On a guarded quadcopter, the front right and rear left corners often strike walls and floors. This part cushions them; one shape, turned half round, serves both corners.

Datum: the motor's axis, at the top of a 2 mm plate. Angles run clockwise from straight ahead, seen from above at the front right.
- The plate is a ring there, 26.6 mm inside and 29.1 mm outside radius.
- At radius 28.7, 36 degrees, the ring has a boss of 2.7 mm radius. An M2x8 screw passes down through it into a post.
- Lugs of 2 mm radius at radius 25.5, at 0 and 65 degrees, have 1.6 mm holes.
- Cover the rim at least from −10 to 75 degrees.
- Keep the ring's opening free for air, except over the lugs.
- A 1 m drop of the 217 g aircraft may land on one corner: 2.1 J.
- Yearly need: 4,000.

A corner blow of 2.1 J calls for something that yields and springs back, so the bumper is moulded in TPU.

Its section is an upside-down L. A cap 1 mm thick lies on the plate, and a skirt hangs over the rim to the plate's underside, so the edge itself never meets the wall. The skirt is about 2 mm thick and thins towards both ends, which lie at −17 and 82 degrees.

At the screw it bulges to a 4.5 mm radius, which keeps 1.7 mm of rubber outside the boss where a corner landing hits hardest. That softens the blow but can't swallow it. Squeezed to half, the rubber gives 0.85 mm over a patch of about 5 x 3 mm; even at 20 MPa that is 300 N, and 0.26 J of the 2.1 J. The ring, the screw and the post must bear the rest. Before the mould is cut, an aircraft with printed bumpers must be dropped 1 m onto this corner; if the boss or the ring cracks, the bulge must be made thicker.

One screw alone would let the strip swing. Two pegs of 1.6 mm go into the lugs and hold it round the ring. They reach 0.3 mm through the plate, with chamfered tips to find the holes. Elsewhere the inner edge follows the 26.6 mm opening, drawing back from it at both ends, and leaves the air free.

The part in CadQuery (millimetres):

```python
"""Right bumper. Front right and rear left."""

from math import acos, atan2, cos, degrees, hypot, radians, sin
import cadquery as cq

M2_CLEAR = 2.2
PLATE_T = 2
RING_IN = 26.6
RING_OUT = 29.1
CORNER_REACH, CORNER_ANGLE, BOSS_R = 28.7, 36, 2.7
LUG_REACH, LUG_ANGLES, LUG_R, PEG_D = 25.5, (0, 65), 2, 1.6
BUMPER_SPAN, BUMPER_CAP, BUMPER_OUT, BUMPER_TIP, BUMPER_BULGE = (-17, 82), 1, 31.1, 30.1, 4.5


def polar(reach, angle, centre=(0, 0)):
    return centre[0] + reach * cos(radians(angle)), centre[1] + reach * sin(radians(angle))


def blend(centre, rim, boss, radius, side):
    """Where a fillet touches a round rim and the boss about the screw. Side is -1 before the screw, 1 after it."""
    screw = polar(CORNER_REACH, CORNER_ANGLE)
    dx, dy = screw[0] - centre[0], screw[1] - centre[1]
    a, b, d = rim + radius, boss + radius, hypot(dx, dy)
    angle = degrees(atan2(dy, dx) + side * acos((a**2 + d**2 - b**2) / (2 * a * d)))
    middle = polar(a, angle, centre)
    on_boss = tuple(s + (m - s) * boss / b for s, m in zip(screw, middle))
    return polar(rim, angle, centre), on_boss


def bumper_seat():
    """The rim of the plate that a bumper's skirt lies against, round its own motor."""
    rim, first, last = RING_OUT + 0.05, BUMPER_SPAN[0] - 5, BUMPER_SPAN[1] + 5
    rim_a, boss_a = blend((0, 0), rim, BOSS_R + 0.1, 1, -1)
    rim_b, boss_b = blend((0, 0), rim, BOSS_R + 0.1, 1, 1)
    return (
        cq.Workplane("XY")
        .lineTo(*polar(rim, first))
        .threePointArc(polar(rim, 0), rim_a)
        .tangentArcPoint(boss_a, relative=False)
        .tangentArcPoint(boss_b, relative=False)
        .tangentArcPoint(rim_b, relative=False)
        .tangentArcPoint(polar(rim, last), relative=False)
        .close()
    )


def make_left_bumper():
    """Front left and rear right. The origin lies on the motor's axis, in the top of the deck."""
    first, last = BUMPER_SPAN
    screw, lugs = polar(CORNER_REACH, CORNER_ANGLE), [polar(LUG_REACH, angle) for angle in LUG_ANGLES]

    def outer_blend(tip, through, side):
        points = polar(BUMPER_TIP, tip), polar(BUMPER_OUT, through), polar(BUMPER_OUT, CORNER_ANGLE)
        arc = cq.Edge.makeThreePointArc(*(cq.Vector(*p) for p in points))
        centre = arc.arcCenter()
        return blend((centre.x, centre.y), arc.radius(), BUMPER_BULGE, 5, side)

    rim_a, bulge_a = outer_blend(first, first + 20, -1)
    rim_b, bulge_b = outer_blend(last, last - 20, 1)
    bumper = (
        cq.Workplane("XY", origin=(0, 0, -PLATE_T))
        .moveTo(*polar(BUMPER_TIP, first))
        .threePointArc(polar(BUMPER_OUT, first + 20), rim_a)
        .tangentArcPoint(bulge_a, relative=False)
        .tangentArcPoint(bulge_b, relative=False)
        .tangentArcPoint(rim_b, relative=False)
        .threePointArc(polar(BUMPER_OUT, last - 20), polar(BUMPER_TIP, last))
        .lineTo(*polar(RING_OUT - 0.7, last))
        .lineTo(*polar(RING_IN, last - 12))
        .threePointArc(polar(RING_IN, CORNER_ANGLE), polar(RING_IN, first + 12))
        .lineTo(*polar(RING_OUT - 0.7, first))
        .close()
        .extrude(PLATE_T + BUMPER_CAP)
    )
    bumper = bumper.union(
        cq.Workplane("XY", origin=(0, 0, -PLATE_T)).pushPoints(lugs).circle(LUG_R).extrude(PLATE_T + BUMPER_CAP)
    )

    def is_outer(edge):
        middle = edge.positionAt(0.5)
        return hypot(middle.x, middle.y) > BUMPER_TIP

    bumper = bumper.faces(">Z").edges().filter(is_outer).chamfer(0.5)
    bumper = bumper.cut(bumper_seat().extrude(-PLATE_T))

    pegs = (
        cq.Workplane("XY")
        .pushPoints(lugs)
        .circle(PEG_D / 2)
        .extrude(-(PLATE_T + 0.3))
        .faces("<Z")
        .edges()
        .chamfer(0.3)
    )
    return (
        bumper.union(pegs)
        .copyWorkplane(cq.Workplane("XY", origin=(0, 0, BUMPER_CAP)))
        .pushPoints([screw])
        .hole(M2_CLEAR)
    )


result = make_left_bumper().mirror("XZ")
```
